This fixed panel closes the top front of a round robot cleaner, frames its button pad and keeps the lid's hinge pins down. Measured from the robot's centre on the floor (y rearward, z up), it lies at z = 70.5 on a ring of radius 132 to 140, whose outer part carries the bumper (pushed straight back, its rim comes in to radius 135.1; pushed 3.5 back and 2 aside at once by a slanting hit, to 134.6), above a deck whose top is at z = 66, and ends at y = -59 against the lid; the pad is an oval 36 x 18, long in y, centred at y = -97, with a 1.45 thick flange on a seat at z = 69.3, and the 3 mm pins lie at y = -71, z = 67.6, in open saddles from x = 76 to 104 on both sides. When the lid stands open, its arms, 18 to 19 wide where they bear at x = ±90, press up with about 90 N each along a plane that rises from z = 69.1 at y = -71.3 to z = 71.6 at y = -58.3; 100,000 are needed a year.

The hard load is the open lid, which pries the rear edge upward at two places. Seven bosses reach down to the deck for screws from below, so no head shows on top. Four of them stand in pairs at x = 71.5 and 106, one to each side of every arm.

The plate is 2.5 thick, in injection-moulded ABS. Sloped seats in its underside take the arms over their full width, but leave only 1.5 mm at the rear edge. That is the weakest place, and it has to be tested.

Short ribs at x = 78 and 102 end 0.12 above each pin, so the pins turn freely and can't climb out. The pad's opening has 0.2 of play all round, and the panel squeezes the flange by 0.25, which holds the pad without glue.

The round edge, at radius 134.8, is drawn too far out. A straight push leaves 0.3 between it and the bumper's rim, but a slanting one would carry the rim 0.2 past it, so the panel takes the blow. Its radius must come down to 134.3. That leaves just under 0.3 at the worst, and the panel still lies on 2.3 mm of the ring.

The part in CadQuery (millimetres):

```python
"""Front panel."""

import math
import cadquery as cq

WALL = 2.5  # shells
RIB = 2  # inner walls and small housings
DRAFT = 0.6
GAP = 0.25  # between mouldings that move on each other
SMALL_SCREW = dict(d=2.2, length=6.5, head=4.2, high=1.83, pilot=1.8, clear=2.6, boss=4.6)
HEIGHT = 73
TOP_R = 134.8  # lid and front panel
TOP_Z = HEIGHT - WALL
LEDGE_Z = 64
DECK_Z = LEDGE_Z + RIB
SEAM_Y, SEAM_GAP = -59, 1.3  # between lid and front panel
PAD_Y = -97
PAD_W = 18
PAD_L = 36
HINGE_X, HINGE_Y, HINGE_Z = 90, -71, 67.6
HINGE_PIN, HINGE_W, HINGE_REACH, NECK_T, LID_OPEN = 3, 20, 13.5, 4, 100
PANEL_SCREWS = [(s * x, y) for x, y in ((106, -65), (71.5, -65), (66, -102)) for s in (1, -1)] + [(0, -123)]

SIDES = (1, -1)  # left, right


def neck_arm():
    """The rear face of a gooseneck's straight arm, from the pin to the knee, as (y, z) from the hinge."""
    inner, root = SEAM_Y + SEAM_GAP - HINGE_Y, HINGE_PIN / 2 + 0.05
    return (root, 0), (root + 0.2, -math.sqrt(inner**2 - (root + 0.2) ** 2))


panel = (
    cq.Workplane("XY", origin=(0, 0, TOP_Z))
    .circle(TOP_R)
    .extrude(WALL)
    .faces(">Z")
    .edges()
    .chamfer(0.4)
)
behind_seam = (
    cq.Workplane("XY")
    .box(400, 200 - SEAM_Y, 2 * HEIGHT, centered=(True, False, False))
    .translate((0, SEAM_Y, 0))
)
pad = (
    cq.Workplane("XY", origin=(0, PAD_Y, TOP_Z))
    .slot2D(PAD_L + 0.4, PAD_W + 0.4, 90)
    .extrude(WALL)
)
panel = panel.cut(behind_seam).cut(pad)

screws = cq.Workplane("XY", origin=(0, 0, DECK_Z)).pushPoints(PANEL_SCREWS)
bosses = screws.circle(SMALL_SCREW["boss"] / 2).extrude(TOP_Z - DECK_Z, taper=-DRAFT)
pilots = screws.circle(SMALL_SCREW["pilot"] / 2).extrude(TOP_Z + 0.8 - DECK_Z, taper=DRAFT)
panel = panel.union(bosses).cut(pilots)

# keep the pins in their saddles
keeper_z = HINGE_Z + HINGE_PIN / 2 + GAP / 2
keepers = (
    cq.Workplane("XY", origin=(0, 0, keeper_z))
    .pushPoints([(side * (HINGE_X + s * (HINGE_REACH - 1.5)), HINGE_Y) for side in SIDES for s in SIDES])
    .rect(2.6, 2.8)
    .extrude(TOP_Z - keeper_z)
)
panel = panel.union(keepers)

# the open lid's arms lie in these seats
arm = (
    cq.Workplane("YZ")
    .polyline([*neck_arm(), (-NECK_T, neck_arm()[1][1]), (-NECK_T, 0)])
    .close()
    .extrude(HINGE_W / 2 + GAP, both=True)
    .rotate((0, 0, 0), (1, 0, 0), LID_OPEN)
    .translate((HINGE_X, HINGE_Y, HINGE_Z))
)
panel = panel.cut(arm).cut(arm.mirror("YZ"))

result = panel
```
